- Encloses the left half of a robot's calf, where an ankle drive works. Each of the two legs has one.
- Measure from the knee axis at mid-width: x to the left, y to the rear, z up.
- Frame: M3 threads that face left at x 15, y -3, z -226 and z -292.
- Ankle drive: a barrel 44 mm across at x 24, full width from z -132 to -211, with its centre moving from y 31 to y 35. Below that it narrows to a 10 mm rod, which runs on to y 42 at z -375 and must come out freely.
- In front is the shin cover. Seen from ahead, its edge is 34 mm from the middle at z -220 and 26 mm at z -285. Above, its side wings end at z -93.
- Behind is the thigh when the knee bends its full 130 degrees: its back then runs from y 42 at z -94 to y 52 at z -117.
- At x 0 a matching right half meets this one.
- Seams near 0.8 mm; dark finish; only bumps as load. 100 a year.

The drive decides the shape: the shell has to swell round a 44 mm barrel and then draw in toward a slim ankle. I make it a 2 mm skin in PA12, printed from powder, tumbled and dyed black. It could be moulded, but 100 pieces a year don't repay the tool.

The cover reaches from z -94 to -318. At z -170 it leaves between 3 and 4 mm behind the barrel, and less at the barrel's ends. Toward the top the back leans forward, and so stays about 1.5 mm clear of the thigh when the knee is fully bent. The lower end is open, so the rod passes out to the heel.

Two 10 mm posts reach in to the frame, and M3 screws go down wells in them from the left, so the cover comes straight off sideways. Round the lower screw a 16 mm boss stands nearly 6 mm proud. It starts flat at x 31 and has its top at x 40. At its front edge the skin has curved in to x 32, so a start at x 33 would leave a slit about 1 mm wide under the rim, where powder and dirt would sit. The edge at the middle stops at x 0.4, half of the seam. Beside the shin cover the upper edge is cut square from the side, so that the thin skin doesn't end in a sliver.

The part in build123d (millimetres):

```python
"""Calf cover left."""

import math
from functools import cache
from build123d import *

X = Vector(1, 0, 0)
Y = Vector(0, 1, 0)
ON_BASE = (Align.CENTER, Align.CENTER, Align.MIN)
WALL = 2  # covers
SEAM = 0.8
CLEAR = {2: 2.4, 2.5: 2.9, 3: 3.4, 4: 4.5, 5: 5.5}
POST, WELL, POST_FLOOR = 10, 6.4, 2.5  # screw posts of the covers
CALF_TOP = (24, 30, -112)
BALL_SLEEVE = 18
SHANK_SKIN = ((-15, 56, -53, 20, (2.5, 3.4)), (-60, 57, -50, 25, (2.4, 3.4)), (-100, 59, -46, 43, (2.3, 3.6), 5), (-145, 59, -42, 59, (2.1, 4), 12),
              (-200, 57, -37, 62, (1.9, 4), 18), (-235, 54, -34, 60, (1.9, 4), 19), (-262, 42, -31, 58, (2, 4), 14), (-285, 35, -28, 56, (2.4, 4.4), 8),
              (-315, 34, -26, 55, (3, 4.6), 4), (-346, 33, -24, 55, (3.4, 4.6), 2))
SHIN_EDGE = [(70, 0), (70, -94), (57, -96), (34, -220, 200), (26, -285, 200), (22, -340, 10)]
SHIN_FLANK = [(10, -95), (-13, -95), (-19, -116, 80), (-21.5, -155), (10, -155)]  # the same seam, from the side
KNEE_RADIUS = 58


def polar(radius, degrees):
    return radius * math.cos(math.radians(degrees)), radius * math.sin(math.radians(degrees))


def symmetric(half):
    """A whole outline from its half at +x."""
    return [*half, *[(-p[0], *p[1:]) for p in reversed(half) if p[0]]]


def facing(point, way, across=None):
    """A place at the point, with its z along the way."""
    return Plane(origin=point, x_dir=across, z_dir=way).location


def outline(plane, corners):
    """A polygon; a third number rounds that corner."""
    with BuildSketch(plane) as sketch:
        with BuildLine():
            Polyline(*[c[:2] for c in corners], close=True)
        make_face()
        for u, v, radius in (c for c in corners if len(c) > 2):
            fillet(sketch.vertices().sort_by_distance((u, v, 0))[0], radius)
    face = sketch.sketch.face()
    return face if face.normal_at().dot(plane.z_dir) > 0 else -face


def half_section(corners):
    """The section of a turned piece from (diameter, z); a third number chamfers that corner."""
    plain, points = [Vector(c[0] / 2, c[1]) for c in corners], []
    for k, corner in enumerate(corners):
        near = (plain[k - 1], plain[(k + 1) % len(plain)])
        points += [plain[k] + (p - plain[k]).normalized() * corner[2] for p in near] if len(corner) > 2 else [plain[k]]
    return outline(Plane.XZ, [(p.X, p.Y) for p in points])


def posts(points, way, d, height, mode=Mode.ADD):
    with Locations(*[facing(p, way) for p in points]):
        Cylinder(d / 2, height, align=ON_BASE, mode=mode)


def holes(points, way, d, depth):
    posts(points, way, d, depth, Mode.SUBTRACT)


def block(x0, x1, y0, y1, z0, z1, mode=Mode.ADD):
    with Locations(((x0 + x1) / 2, (y0 + y1) / 2, (z0 + z1) / 2)):
        Box(abs(x1 - x0), abs(y1 - y0), abs(z1 - z0), mode=mode)


def evened(rows, count):
    """Rows at even steps, on curves that pass through the given ones and never overshoot them."""
    flat = [(*r[:4], *(r[4] if isinstance(r[4], tuple) else (r[4], r[4])), r[5] if len(r) > 5 else 0) for r in rows]
    steps = [math.hypot(b[0] - a[0], max(abs(v - u) for u, v in zip(a[1:4], b[1:4]))) for a, b in zip(flat, flat[1:])]
    rates = [[(v - u) / h for u, v in zip(a, b)] for a, b, h in zip(flat, flat[1:], steps)]
    slopes = [rates[0], *([2 * p * q / (p + q) if p * q > 0 else 0 for p, q in zip(a, b)] for a, b in zip(rates, rates[1:])), rates[-1]]
    out = []
    for i in range(count):
        s, k = i * sum(steps) / (count - 1), 0
        while k < len(steps) - 1 and s > steps[k]:
            s, k = s - steps[k], k + 1
        t, h = s / steps[k], steps[k]
        out.append([(1 + 2 * t) * (1 - t) ** 2 * a + t * (1 - t) ** 2 * h * p + t * t * (3 - 2 * t) * b + t * t * (t - 1) * h * q
                    for a, b, p, q in zip(flat[k], flat[k + 1], slopes[k], slopes[k + 1])])
    return out


def girth(z, half, front, back, n_front, n_back, mid):
    points, count = [], 28
    for k in range(count):
        u, v = polar(1, 90 + 360 * k / count)
        n = n_back if v > 0 else n_front
        r = (abs(u) ** n + abs(v) ** n) ** (-1 / n)
        points.append(Vector(half * r * u, mid + (back - mid if v > 0 else mid - front) * r * v, z))
    return Wire([Edge.make_spline(points, periodic=True, parameters=list(range(count + 1)))])


@cache
def skin(rows, wall=0):
    """The smooth solid through the rows, or with a wall the room inside it. Wide ends stay open."""
    rows = evened(sorted(rows), 2 * len(rows))
    sections = []
    for k, (z, half, front, back, *rest) in enumerate(rows):
        a, b = rows[max(k - 1, 0)], rows[min(k + 1, len(rows) - 1)]
        flares = [math.atan2(way * (b[i] - a[i]), b[0] - a[0]) for i, way in ((1, 1), (2, -1), (3, 1))]
        lift = wall * math.sin(sum(flares) / 3)
        if wall and k in (0, len(rows) - 1) and half > 20:
            lift = 0.5 if k else -0.5
        side, ahead, behind = (min(max((wall - lift * math.sin(f)) / math.cos(f), 0), 2 * wall) for f in flares)
        sections.append(girth(z + lift, half - side, front + ahead, back - behind, *rest))
    return Solid.make_loft(sections)


@cache
def well():
    with BuildPart() as bore:
        revolve(half_section([(0, 0), (CLEAR[3], 0), (CLEAR[3], POST_FLOOR), (WELL, POST_FLOOR), (WELL, 90), (0, 90)]), Axis.Z)
    return bore.part


def wells(fixings):
    if fixings:
        add([facing(seat, way) * well() for seat, way in fixings], mode=Mode.SUBTRACT)


def stubs(fixings):
    """Cut from the room of a cover, these leave its posts standing."""
    if fixings:
        with Locations(*[facing(seat, way) for seat, way in fixings]):
            Cylinder(POST / 2, 90, align=ON_BASE, mode=Mode.SUBTRACT)


def room_of(rows, fixings):
    with BuildPart() as room:
        add(skin(rows, WALL))
        stubs(fixings)
    return room.part


def shell(rows, fixings=(), bosses=()):
    """A hollow skin. Each fixing (seat on the frame, way out) is a post with a screw well; a boss is a plain post."""
    with BuildPart() as cover:
        add(skin(rows))
        add(room_of(rows, [*fixings, *bosses]), mode=Mode.SUBTRACT)
        wells(fixings)
    return cover.part


def sideways(x, places):
    return [((side * x, y, z), X * side) for y, z in places for side in (1, -1)]


def keep(x0=-500, x1=500, y0=-500, y1=500, z0=-900, z1=900):
    block(x0, x1, y0, y1, z0, z1, Mode.INTERSECT)


def grown(sketch, by):
    return Face(sketch.outer_wire().offset_2d(by)) if by else sketch


BEAM = CALF_TOP[0] - BALL_SLEEVE / 2
SHIN_FIXINGS, CALF_FIXINGS = sideways(BEAM, [(-10, -88)]), sideways(BEAM, [(-3, -226), (-3, -292)])
SHIN_PEG = (0, -20, -262)


def round_end(radius, height, foot=0):
    with BuildPart() as end:
        revolve(outline(Plane.XZ, [(0, -foot), (radius, -foot), (radius, height, height - 3), (0, height)]), Axis.Z)
    return end.part


@cache
def shank_shell(shin):
    with BuildPart() as cover:
        add(shell(SHANK_SKIN, SHIN_FIXINGS, [(SHIN_PEG, -Y)]) if shin else shell(SHANK_SKIN, CALF_FIXINGS))
        holes([(-80, 0, 0)], X, 2 * (KNEE_RADIUS + SEAM), 160)
    return cover.part


def shin_field(gap):
    with BuildPart() as field:
        extrude(grown(outline(Plane.XZ.offset(-4 - gap), symmetric(SHIN_EDGE)), gap), 90, dir=-Y)
        block(-80, 80, gap - 9, 20, -400, -215, Mode.SUBTRACT)
        extrude(grown(outline(Plane.YZ, SHIN_FLANK), -gap), 80, both=True, mode=Mode.SUBTRACT)  # squares the edges of both covers
        for side in (1, -1):
            block(side * 45, side * 66, 0, 60, -93, -10)
    return field.part


side = 1

with BuildPart() as cover:
    add(shank_shell(shin=False))
    keep(x0=side * SEAM / 2, x1=side * 90, z0=-318, z1=-94)
    add(shin_field(SEAM / 2), mode=Mode.SUBTRACT)
    seat, out = CALF_FIXINGS[-2 if side > 0 else -1]
    with Locations(facing(Vector(seat) + out * 18, out)):
        add(round_end(8, 7, 2))  # a boss stands proud round the lower screw; its foot reaches the skin where that curves in at the front
    wells([(seat, out)])

result = cover.part
```
